Two collars on a ball screw's 10 mm journal clamp the 15 mm inner rings of a bearing pair: one between the rings and the screw's 12 mm shoulder, the other between the rings and an M10 locknut. A rubber shaft seal for a 14 mm shaft runs on the second one at 1,875 rpm. It lies 2.5 to 6.5 mm behind the bearings, in a housing bore that ends at 7 mm, where a wider pocket for the locknut begins, and the locknut must stay clear of both. The axial load is 900 N on top of the locknut's clamping; grease is present. With two in each cylinder, 1,000 are needed a year.

One collar only clamps and the other also carries a seal, but I make both alike so that they can't be swapped by mistake. C45 steel takes the clamping. The outside is turned, then plunge-ground to Ra 0.2 to 0.8 µm for the rubber lip, since the spiral that turning leaves would pump grease past it, the bore is reamed, and the faces are finished parallel, since a tilted face would bend the screw.

The outside is 14 mm, as the seal needs. A length of 7.5 mm puts the locknut 0.5 mm beyond the seal's bore. The bore of 10.02 mm slides on the journal.

Each end tapers at 20 degrees over 1 mm, down to 13.3 mm, so the lip rides up without folding, whichever end goes first. The smallest contact is at the screw's shoulder, 28 mm², where 900 N adds 32 MPa.

CAD program (CadQuery, mm):

```python
"""Bearing collar."""

from math import radians, tan
import cadquery as cq

JOURNAL_D = 10
SPACER_D, SPACER_L, SPACER_LEAD_IN, SPACER_LEAD_ANGLE = 14, 7.5, 1, 20  # the shaft seal runs on the rear collar


def lead_in(length, angle):
    """How much a lead-in of this length takes off one side."""
    return length * tan(radians(angle))


SPACER_END_D = SPACER_D - 2 * lead_in(SPACER_LEAD_IN, SPACER_LEAD_ANGLE)
SPACER_OUTSIDE = [(SPACER_END_D, 0), (SPACER_D, SPACER_LEAD_IN), (SPACER_D, SPACER_L - SPACER_LEAD_IN), (SPACER_END_D, SPACER_L)]
BORE_D, BORE_CHAMFER = JOURNAL_D + 0.02, 0.2

collar = (
    cq.Workplane("XZ")
    .polyline([(d / 2, z) for d, z in SPACER_OUTSIDE])
    .close()
    .extrude(1)
) if False else (
    cq.Workplane("XZ")
    .polyline(
        [(d / 2, z) for d, z in SPACER_OUTSIDE]
        + [
            (BORE_D / 2 + BORE_CHAMFER, SPACER_L),
            (BORE_D / 2, SPACER_L - BORE_CHAMFER),
            (BORE_D / 2, BORE_CHAMFER),
            (BORE_D / 2 + BORE_CHAMFER, 0),
        ]
    )
    .close()
    .revolve(360, (0, 0, 0), (0, 1, 0))
)

result = collar
```
